A toy robot rolls on a pair of wheels under each foot. This is the hard wheel inside the soft tyre; one shape serves both sides.

- Datum: the foot's middle plane and the axle's axis.
- Axle: steel, 2.5 mm, knurled under the wheel, ending 19 mm from the middle plane. It must drive the wheel.
- The gearbox's flank is at 13 mm. The slot in the sole ends at 20 mm.
- Tyre: 26 mm outside, 5 mm wide, bore 20 mm before it is stretched on. It must not creep toward the gearbox.
- Load: up to 5 N of weight; 0.1 N m when the motor stalls, at worst all through one wheel.
- Hair, dust and smooth floors.
- 400,000 a year.

Between gearbox and slot there are 7 mm. The wheel takes 6 mm of them, which leaves play on both sides.

The rim is 21 mm, so the 20 mm tyre is stretched by 5 % and grips by itself. On the inner side a flange, 23 mm across and 1 mm thick, keeps the tyre off the gearbox. It stays 1.5 mm inside the tread and never touches the floor.

The bore is 2.42 mm, 0.08 mm under the axle, and the knurl bites into it. The stalled motor pulls there with 0.1 N m / 1.25 mm = 80 N, so the hub runs the full width. 5.7 mm of axle stand in it; the bore's lead-in and the chamfer on the axle's end take 0.3 mm each, so it holds on about 5.1 mm. That grip is to be tested.

Acetal is tough enough to be pressed on without splitting. Rim, web and hub are all between 1.3 and 1.7 mm thick, so the piece cools evenly and stays round. The hollow opens outward, and the mould parts at the flange.

The model, in build123d:

```python
"""Wheel. z = 0 is its inner face, 13.3 mm from the foot's middle plane; z runs outward along the axle."""

import math
from functools import cache
from build123d import *

DRAFT = 1.5
FAR = 70  # beyond any wall


def UP(u, v, h): return Vector(u, v, h)


def join(*solids):
    add([s for solid in solids for s in solid.solids()], clean=False)


def cut(*solids):
    add([s for solid in solids for s in solid.solids()], mode=Mode.SUBTRACT, clean=False)


def neighbours(points):
    flat = [Vector(*p[:2]) for p in points]
    return list(zip(flat[-1:] + flat[:-1], flat, flat[1:] + flat[:1]))


def corners(points):
    """Start, corner, end and conic weight of each rounded corner; radii that don't fit their sides shrink."""
    near = neighbours(points)
    half = [math.radians((p - o).get_angle(q - p)) / 2 for o, p, q in near]
    back = [(c[2] if len(c) > 2 else 0) * math.tan(t) for c, t in zip(points, half)]
    fits = [min(1, 0.94 * (q - p).length / (s + t or 1e-9)) for (_, p, q), s, t in zip(near, back, back[1:] + back[:1])]
    back = [s * min(fits[k], fits[k - 1]) for k, s in enumerate(back)]
    return [(p + (o - p).normalized() * s, p, p + (q - p).normalized() * s, math.cos(t)) for (o, p, q), s, t in zip(near, back, half)]


def outline(view, points, h):
    """The closed wire of an outline, at height h."""
    edges, rounds = [], corners(points)
    at = lambda p: view(p.X, p.Y, h)
    for (a, p, b, w), following in zip(rounds, rounds[1:] + rounds[:1]):
        if (b - a).length > 1e-6:
            edges.append(Edge.make_three_point_arc(at(a), at(((a + b) / 2 + p * w) / (1 + w)), at(b)))
        edges.append(Edge.make_line(at(b), at(following[0])))
    return Wire(edges)


def taper(depth, draft=DRAFT):
    return abs(depth) * math.tan(math.radians(draft))


def turned(start, way, profile):
    """A profile of (along, radius, corner radius) revolved about the line from start along way."""
    frame = Plane(origin=start, z_dir=way)
    section = lambda along, radius, _: frame.origin + frame.z_dir * along + frame.x_dir * radius
    return Solid.revolve(Face(outline(section, profile, 0)), 360, Axis(frame.origin, frame.z_dir))


def bore(view, at, h0, h1, d, start=0.0, land=FAR):
    """A hole with a lead-in. It is plain for the length land from the depth start on, and drafted before and beyond."""
    deep, r = abs(h1 - h0), d / 2
    start, mouth = max(start, 0.3), r + taper(max(start - 0.3, 0), 0.6)
    end = min(start + land, deep)
    profile = [(-0.05, 0), (-0.05, mouth + 0.35)] + [(0.3, mouth)] * (start > 0.31) + [(start, r), (end, r)] + [(deep, r - taper(deep - end, 0.6))] * (deep > end + 0.01) + [(deep, 0)]
    return turned(view(*at[:2], h0), view(0, 0, h1) - view(0, 0, h0), profile)


TYRE_W = 6
RIM_D = 21
AXLE_D = 2.5


@cache
def make_wheel():
    r = RIM_D / 2
    profile = [(0, 0), (0, r + 1), (1, r + 1), (1, r), (TYRE_W, r - 0.1), (TYRE_W, r - 1.4), (1.4, r - 1.55), (1.4, 2.9), (TYRE_W, 2.8), (TYRE_W, 0)]
    with BuildPart() as part:
        join(turned((0, 0, 0), (0, 0, 1), profile))
        cut(bore(UP, (0, 0), 0, TYRE_W + 1, AXLE_D - 0.08))
    return part.part


result = make_wheel()
```
